- Turns an eight-roller turret 45° for each turn of its own: 90° of rest, then 270° of modified sine motion. The turret must never be free to turn.
- The turret's axis crosses at 90°, 45 mm from the cam's axis. The cam's bearings sit in eccentric holders, which move it up to 0.12 mm towards the turret or away to set the mesh.
- Rollers: 13 mm diameter, on radial axes 45° apart, from 19.1 to 27.1 mm out from the turret's axis. Their needles have 0.01 mm of play. Stud heads, 11.5 mm across, reach 28.4 mm; side plates, 12 mm across, reach 19 mm.
- Shaft: 19 mm seat, 6 mm key needing 2.8 mm of depth in the hub.
- From the crossing line, a shaft collar stops the cam at +17.5 mm and a bearing cone presses on it at −19.25 mm.
- It enters the case through a 60 mm bore.
- A roller presses with up to 710 N, in oil.
- Yearly need: 600.

One tapered rib between two rollers locks the turret both ways. It winds 420°, so its ends overlap in mid-index, and both ends ease back 0.2 mm so that no roller meets an edge. Flanks are 0.007 mm oversize: half the needle play plus 0.002 of preload. Milling and nitriding alone would not hold that. The rib tapers, so the eccentric holders can take up an error in centre distance at assembly, but not one that varies along the rib, and they tighten mid-index nearly twice as much as the dwell. So the flanks must be ground after nitriding, and the mesh set where the turn is loosest.

The drum is waisted to 30 mm about the turret's axis, about 1 mm clear of the stud heads. That leaves a 15 mm waist radius and 2.3 mm of steel over the keyway's corners. The rib's tip stops at 20.5 mm, clear of the side plates, and is still 2.9 mm thick at rest. At 56 mm diameter the cam passes the bore.

Taking the flank as flat, contact pressure is about 740 MPa, which calls for a hard skin. I turn 42CrMo4, mill the rib on five axes and nitride it, because nitriding distorts little. Grinding the flanks then takes off only a few hundredths, which leaves most of the hard skin. A 28 mm hub reaches the bearing cone, so the bearings clamp the cam. Over the keyway's corners the hub has only 1.3 mm of steel, but the key ends short of it.

The part in build123d (millimetres):

```python
"""Cam. Left-hand globoidal cam: one tapered rib, straight in the dwell, whose eased ends overlap in mid-index."""

from math import atan2, cos, degrees, hypot, pi, radians, sin
from build123d import *

CENTRES = 45
WIDTH = 90
SIDE = WIDTH / 2
BEARING_30203 = (17, 40, 13.25, 12, 11)  # ISO 355: bore, outside, width, cone, cup
CAM_KEY = (6, 28, 3.5)
BREAK = 0.5
SUNK = 0.5
HOLDER_X = SIDE - SUNK
RING_L = 12
JOURNAL_D, SMALL_CUP_D, SMALL_W = BEARING_30203[:3]
CONE_X = HOLDER_X - RING_L - SMALL_W
CAM_SEAT_D = 19
CAM_HUB_D = 28
STOPS, INDEX = 8, 270
STEP, DWELL = 360 / STOPS, 360 - INDEX
CAM_D, CAM_W, THROAT_R, ROOT_R, HUB_KEYWAY = 56, 35, 20.5, 30, 2.8
RIB_WRAP, RIB_FILLET, RIB_EASE, EASE = 420, 3, 15, 0.2
ROLLER_R = 19
ROLLER_D = 13
ROLLER_W = 8
NEEDLE_PLAY, PRELOAD = 0.01, 0.002  # studs, needles and rollers are sorted into sets
OVERSIZE = NEEDLE_PLAY / 2 + PRELOAD  # of each flank, in dwell and index alike: the rollers have no backlash
UP = (Align.CENTER, Align.CENTER, Align.MIN)


def section(*corners):
    """Half section of a round piece from (diameter, z) corners; a third number chamfers that corner."""
    with BuildSketch(Plane.XZ) as half:
        with BuildLine():
            Polyline([(d / 2, z) for d, z, *_ in corners], close=True)
        make_face()
        for d, z, *size in corners:
            if size:
                chamfer(half.vertices().sort_by_distance((d / 2, z, 0))[0], size[0])
    return half.sketch


def seat(corners):
    """The room inside a stepped bore."""
    with BuildPart() as room:
        revolve(section((0, corners[0][1]), *corners, (0, corners[-1][1])), Axis.Z)
    return room.part


def modified_sine(t):
    """The share of a step that is done at the share t of the index."""
    if t > 0.5:
        return 1 - modified_sine(1 - t)
    if t < 1 / 8:
        return (pi * t - sin(4 * pi * t) / 4) / (4 + pi) if t > 0 else 0
    return (2 + pi * t - 9 / 4 * sin((pi + 4 * pi * t) / 3)) / (4 + pi)


def turret_angle(turn):
    """Degrees of output at so many degrees of input, both from the middle of the dwell."""
    return STEP * modified_sine((abs(turn) - DWELL / 2) / INDEX) * (1 if turn > 0 else -1)


def flank_point(angle, side, r):
    """(radius, z) in the cam's section at that angle where the roller on that side touches, r from the output axis."""
    # In mid-index the outer two rollers guide; the flanks that face the middle one fall back early and leave it free.
    eased_by = 180 if side * angle > 0 else RIB_WRAP / 2
    reach = ROLLER_D / 2 - OVERSIZE + EASE * modified_sine(1 + (abs(angle) - eased_by) / RIB_EASE)
    turn = -angle
    for _ in range(6):
        roller = radians(turret_angle(turn) + side * STEP / 2)
        pressure = atan2(r * (turret_angle(turn + 0.5) - turret_angle(turn - 0.5)), CENTRES - r * cos(roller))
        across, along = -side * reach * cos(pressure), -side * reach * sin(pressure)
        x, z = CENTRES - r * cos(roller) + across * sin(roller), r * sin(roller) + across * cos(roller)
        turn = degrees(atan2(along, x)) - angle
    return hypot(x, along), z


def rib_section(angle):
    """Two flanks, whose root fillets run out just inside the drum."""
    flanks = {side: [flank_point(angle, side, ROLLER_R - 1 + k * (ROLLER_W + 1) / 5) for k in range(6)] for side in (1, -1)}
    middle = radians(turret_angle(-angle))
    keel = (CENTRES - (ROOT_R + 2) * cos(middle), (ROOT_R + 2) * sin(middle))
    with BuildSketch(Plane.XZ.rotated((0, 0, angle))) as rib:
        with BuildLine():
            Line(flanks[1][0], flanks[-1][0])
            for side, points in flanks.items():
                flank = Spline(points)
                leg = flank % 1 * RIB_FILLET
                root = Bezier(flank @ 1, flank @ 1 + leg, flank @ 1 + leg + leg.rotate(Axis.Z, -side * 85))
                Line(root @ 1, keel)
        make_face()
    return rib.sketch


def globoid(radius):
    """Half section of the cam's drum, waisted to that radius about the output axis."""
    with BuildSketch(Plane.XZ) as drum:
        Rectangle(CAM_D / 2, CAM_W, align=(Align.MIN, Align.CENTER))
        with Locations((CENTRES, 0)):
            Circle(radius, mode=Mode.SUBTRACT)
    return drum.sketch


CAM_BORE = [(CAM_SEAT_D + 2 * BREAK, CAM_W / 2), (CAM_SEAT_D, CAM_W / 2 - BREAK), (CAM_SEAT_D, -CONE_X)]

with BuildPart() as cam:
    loft([rib_section(angle).face() for angle in range(-RIB_WRAP // 2, RIB_WRAP // 2 + 1, 6)])
    revolve(globoid(THROAT_R), Axis.Z, mode=Mode.INTERSECT)
    revolve(globoid(ROOT_R), Axis.Z)
    with Locations((0, 0, -CONE_X)):
        Cylinder(CAM_HUB_D / 2, CONE_X, align=UP)
    add(seat(CAM_BORE), mode=Mode.SUBTRACT)
    Box(CAM_SEAT_D / 2 + HUB_KEYWAY, CAM_KEY[0], 2 * CONE_X, align=(Align.MIN, Align.CENTER, Align.CENTER), mode=Mode.SUBTRACT)

result = cam.part
```
